Job: close a quadcopter's lower frame from below, over wires and boards. Datum: craft centre, outer face z = 0, frame's edge z = 1, rear +y.

- Frame outline: bay 47.9 square, turned 45°; diagonal arms, half width 7.8 at radius 22.5 and 5.3 at 68.5; cross ribs 13 wide, narrowing to 9; pods 9 wide at y ±79, widening at 45° a side to 50; side boxes 13 wide to x ±107.2. The rear pod ends at y 107.5; at the front another cover begins at y -86.
- Screw points: (±24.5, 0) and (0, ±24.5) at z 3.6, where 6 mm grommets of a floating board need support; (±19.5, 103) at z 13.6; (±101, ±8) and (0, -83.2) at z 1.
- Motor cups at (±54.5, ±54.5) reach z 0, 21 across there and 21.7 at z 1. Motor bases at z 2.8: one M2 hole each, on the diagonals at radius 71.1, beside a 6.2 wide slot to be shut. The recess below it is 7.8 wide, up to z 1.6.
- Sensor module 16 x 7.5 at (0, 90.5), looking down at x -4.3 and 3.8.
- Infrared boards, 1 thick, stand in the side boxes at x ±101.2, lower edges at z 5.1; this cover keeps them from dropping out.
- Sight holes 3.2 across at (±36, 0) and (0, ±36), under the frame's upper screw lugs.
- Heat: 2.8 W at the centre, 2.9 W at (0, 100.5).

It rests on a palm under 2.7 N. 40,000 a year.

The cover is a thin show face with many posts, so it is moulded in PC-ABS, 1 mm thick, to the frame's outline.

Hollow posts 5.8 mm across rise to the deep screw points. Their heads sit inside on a 1 mm floor, so nothing stands out on the palm. The four middle posts end at z 3.6, where they also close the grommets in. The five shallow points take countersunk screws.

Under each motor a tongue 7.5 mm wide and 1.6 thick shuts the slot. A boss on it reaches z 2.8 and bears on the motor's base, so the motor screw clamps the cover too.

Sixteen slots, 1.6 mm wide, let air in at the centre, and ten more at the rear heat source. The central air leaves by two slots under each arm. A low rim locates the sensor module with 0.15 mm of play, over one round and one rectangular opening. Two pegs under each infrared board end 0.3 mm below it.

The model, in build123d:

```python
"""Belly cover."""

import math
from build123d import *

DRAFT = 0.6
WALL = 1.1
PLAY = 0.15  # a side, where a board or module slides into a moulding
HEAD_D = 3.5
SUNK_HEAD_D = 3.1
CLOSE_D = 2
CLEAR_D = 2.2
BOSS_D = 4.4
PCB = 1.0
HALF = 110
RECESS_END, NEST = 107.6, 0.4  # inner faces of the cage that surrounds the frame; play a side between the two, for unequal shrinkage
POD_END = RECESS_END - NEST  # the front pod and the sensor boxes end here
WALL_HALF = 25
BAY_SCREW = 36
BASE = 1  # the belly cover's thickness, and the frame's parting face
MOTOR = 54.5
MOTOR_R = MOTOR * math.sqrt(2)
BAY_HALF = 23.95
ARM = [(22.5, 7.8, 3.9, 6.6), (68.5, 5.3, 2.5, 5.3)]  # radius, half width at the foot and at the ridge, ridge height
RIB_FLARE = [(26, 6.5), (40, 6.5), (55, 4.5)]
RIB_HALF = 4.5
CUP_D = 21
MOTOR_Z = 2.8
MOTOR_PCD = 12
TONGUE_HALF, TONGUE_TOP = 4, 1.6  # the cover's tongue under each motor
POD_TIP, POD_SHOULDER = (4.5, 79), (WALL_HALF, 99.5)
BOX_BACK, BOX_HALF, BOX_TOP = 96.2, 6.5, 25.2
EAR_AT = (101, 8)
EAR_HALF = 2.6
REAR_POST = (19.5, 103)
POST_D = 5.8
NOSE_SCREW, COVER_JOINT = (0, -83.2), -85.9  # the belly cover ends here, and the camera cover begins
SLOT_W, GRILLE, GRILLE_R, ARM_SLOT, POD_SLOTS = 1.6, 16, (7, 19), (32, 52, 3), (10, 3, 8)  # ARM_SLOT: from, to, off the middle; POD_SLOTS: count, pitch, length
IR_BOARD, IR_BACK = (19, 10), 100.7
SIDE_WINDOW_Z = BOX_TOP - WALL - IR_BOARD[0] / 2
FLIGHT_Z = 4.6
MOUNT = 17.3
VIDEO_Z = 13.6
SOC_AT = (0, 100.5)
FLOW_Y, FLOW, FLOW_LENS_X, FLOW_RANGE_X = 90.5, (16, 7.5, 4.5), -4.3, 3.8


def tan(degrees):
    return math.tan(math.radians(degrees))


def polar(r, degrees):
    return r * math.cos(math.radians(degrees)), r * math.sin(math.radians(degrees))


def turned(points, degrees):
    c, s = polar(1, degrees)
    return [(x * c - y * s, x * s + y * c) for x, y in points]


def about_x(half):
    """An outline that is symmetric about the x axis, from its upper half."""
    return [(x, -y) for x, y in half] + [p for p in half[::-1] if p[1]]


def about_y(half):
    """An outline that is symmetric about the y axis, from its right half."""
    return list(half) + [(-p[0], *p[1:]) for p in half[::-1] if p[0]]


def rect(x0, x1, y0, y1):
    return [(x0, y0), (x1, y0), (x1, y1), (x0, y1)]


def square(half):
    return rect(-half, half, -half, half)


def pair(spot):
    return [spot, (-spot[0], spot[1])]


def cross(r, start=0):
    return [polar(r, start + 90 * k) for k in range(4)]


def outline(points, radius=0):
    """A face from corners (x, y) or (x, y, corner radius), facing +z."""
    if sum(a[0] * b[1] - a[1] * b[0] for a, b in zip(points, points[1:] + points[:1])) < 0:
        points = points[::-1]
    face = Face(Wire.make_polygon([p[:2] for p in points]))
    for p in points:
        if r := p[2] if len(p) > 2 else radius:
            face = face.fillet_2d(r, [face.vertices().sort_by_distance((*p[:2], 0))[0]])
    return face


def prism(points, root, tip, taper=DRAFT, radius=0, mode=Mode.ADD, on=Plane.XY):
    """Extrudes an outline from the level root to the level tip, narrowing by its draft."""
    face = outline(points, radius)
    face = on.offset(root) * (face if tip > root else -face)
    extrude(face, amount=abs(tip - root), taper=taper, mode=mode)


def boss(spots, d, root, tip, taper=DRAFT, mode=Mode.ADD):
    """Round bosses, d across at the tip and wider at the root."""
    h = abs(tip - root)
    radii = (d / 2 + h * tan(taper), d / 2)[:: 1 if tip > root else -1]
    with Locations(*[(x, y, (root + tip) / 2) for x, y in spots]):
        Cone(*radii, h, mode=mode) if taper else Cylinder(d / 2, h, mode=mode)


def holes(spots, d, z0, z1, taper=0):
    boss(spots, d, z0, z1, taper, Mode.SUBTRACT)


def countersinks(spots):
    """For M2 countersunk screws from below."""
    holes(spots, 2.2, 0, MOTOR_Z + 1)
    holes(spots, 2.2, 0, 1.15, 45)


def lug(x0, x, y=0, half=BOSS_D / 2):
    """Outline of a lug that reaches from x0 to a round end about (x, y)."""
    end, r = x + math.copysign(half, x - x0), half - 0.1
    return [(x0, y - half), (end, y - half, r), (end, y + half, r), (x0, y + half)]


def spun(points, degrees):
    return [(*q, *p[2:]) for p, q in zip(points, turned([p[:2] for p in points], degrees))]


def flipped(points, sx=1, sy=1):
    return [(p[0] * sx, p[1] * sy, *p[2:]) for p in points]


MOUNTS = cross(MOUNT * math.sqrt(2))
EARS = pair(EAR_AT) + pair((EAR_AT[0], -EAR_AT[1]))
MOTOR_SCREWS = [(MOTOR_R + x, y) for x, y in cross(MOTOR_PCD / 2, 180)]  # a 1306 motor's four M2 holes


def pod(corners, end, side):
    return flipped(about_y([*corners, (corners[-1][0], end)]), sy=side)


def rib_plan(start, end, inset=0):
    return about_x([(start, RIB_FLARE[0][1] - inset), *((r, w - inset) for r, w in RIB_FLARE[1:]), (end, RIB_HALF - inset)])


def box_plan(inset=0, end=POD_END):
    return about_x([(BOX_BACK + inset, BOX_HALF - 1.5 - inset / 2), (BOX_BACK + 1.5 + inset / 2, BOX_HALF - inset), (end, BOX_HALF - inset)])


BELLY_POSTS = [(MOUNTS, FLIGHT_Z - 1), (pair(REAR_POST), VIDEO_Z)]
SUNK_SCREWS = [*EARS, NOSE_SCREW]


def screw_posts(posts):
    for spots, top in posts:
        boss(spots, POST_D, BASE, top)
        holes(spots, HEAD_D + 0.4, 0, top - 1, DRAFT)
        holes(spots, CLEAR_D, top - 1, top)


def pocket_rim(x, y0, y1, gap):
    prism(rect(-x - gap - 1, x + gap + 1, y0 - gap - 1, y1 + gap + 1), BASE, BASE + 1.2, 0, 0.5)
    prism(rect(-x - gap, x + gap, y0 - gap, y1 + gap), BASE, BASE + 1.2, 0, mode=Mode.SUBTRACT)


with BuildPart() as cover:
    with BuildSketch():
        add(outline(turned(square(BAY_HALF), 45), 1.5))
        for way in (0, 90, 180, 270):
            add(outline(turned(rib_plan(RIB_FLARE[0][0], 100), way)))
            add(outline(turned(about_x([row[:2] for row in ARM]), way + 45)))
        for s in (1, -1):
            add(outline(pod([POD_TIP, POD_SHOULDER], POD_END, s)))
            add(outline(flipped(box_plan(), s)))
        with Locations(*pair((EAR_AT[0], 0))):
            SlotCenterToCenter(2 * EAR_AT[1], 2 * EAR_HALF, rotation=90)
        with Locations(*cross(MOTOR_R, 45)):
            Circle(CUP_D / 2 + 0.5, mode=Mode.SUBTRACT)
        add(outline(rect(-HALF, HALF, -HALF, COVER_JOINT + 0.1)), mode=Mode.SUBTRACT)
        with Locations(*cross(BAY_SCREW)):
            Circle(1.6, mode=Mode.SUBTRACT)
        # Air comes in at the centre and under the rear heat source; the central air leaves under the arms
        with PolarLocations(sum(GRILLE_R) / 2, GRILLE, start_angle=180 / GRILLE):
            SlotOverall(GRILLE_R[1] - GRILLE_R[0], SLOT_W, mode=Mode.SUBTRACT)
        with Locations((0, SOC_AT[1] + 0.5)), GridLocations(POD_SLOTS[1], 0, POD_SLOTS[0], 1):
            SlotOverall(POD_SLOTS[2], SLOT_W, rotation=90, mode=Mode.SUBTRACT)
        with PolarLocations(sum(ARM_SLOT[:2]) / 2, 4, start_angle=45), GridLocations(0, 2 * ARM_SLOT[2], 1, 2):
            SlotOverall(ARM_SLOT[1] - ARM_SLOT[0], SLOT_W, mode=Mode.SUBTRACT)
        # Openings for the flow camera and the distance sensor
        with Locations((FLOW_LENS_X, FLOW_Y)):
            Circle(2.7, mode=Mode.SUBTRACT)
        with Locations((FLOW_RANGE_X, FLOW_Y)):
            RectangleRounded(6.4, 3.8, 0.8, mode=Mode.SUBTRACT)
    extrude(amount=BASE)
    for way in (45, 135, 225, 315):  # each tongue shuts the slot under its motor, and its boss bears on the motor's base
        prism(spun(lug(MOTOR_R - 12, MOTOR_SCREWS[0][0], half=TONGUE_HALF - 0.25), way), 0, TONGUE_TOP, 0)
        boss(turned(MOTOR_SCREWS[:1], way), BOSS_D + 0.2, TONGUE_TOP, MOTOR_Z)
        countersinks(turned(MOTOR_SCREWS[:1], way))
    screw_posts(BELLY_POSTS)
    holes(SUNK_SCREWS, CLOSE_D, 0, BASE)
    holes(SUNK_SCREWS, CLOSE_D, 0, (SUNK_HEAD_D - CLOSE_D) / 2, 45)
    boss([(s * (IR_BACK + PCB / 2), y) for s in (1, -1) for y in (-2.4, 2.4)], 1.8, BASE, SIDE_WINDOW_Z - IR_BOARD[0] / 2 - 2 * PLAY)
    pocket_rim(FLOW[0] / 2, FLOW_Y - FLOW[1] / 2, FLOW_Y + FLOW[1] / 2, PLAY)

result = cover.part
```
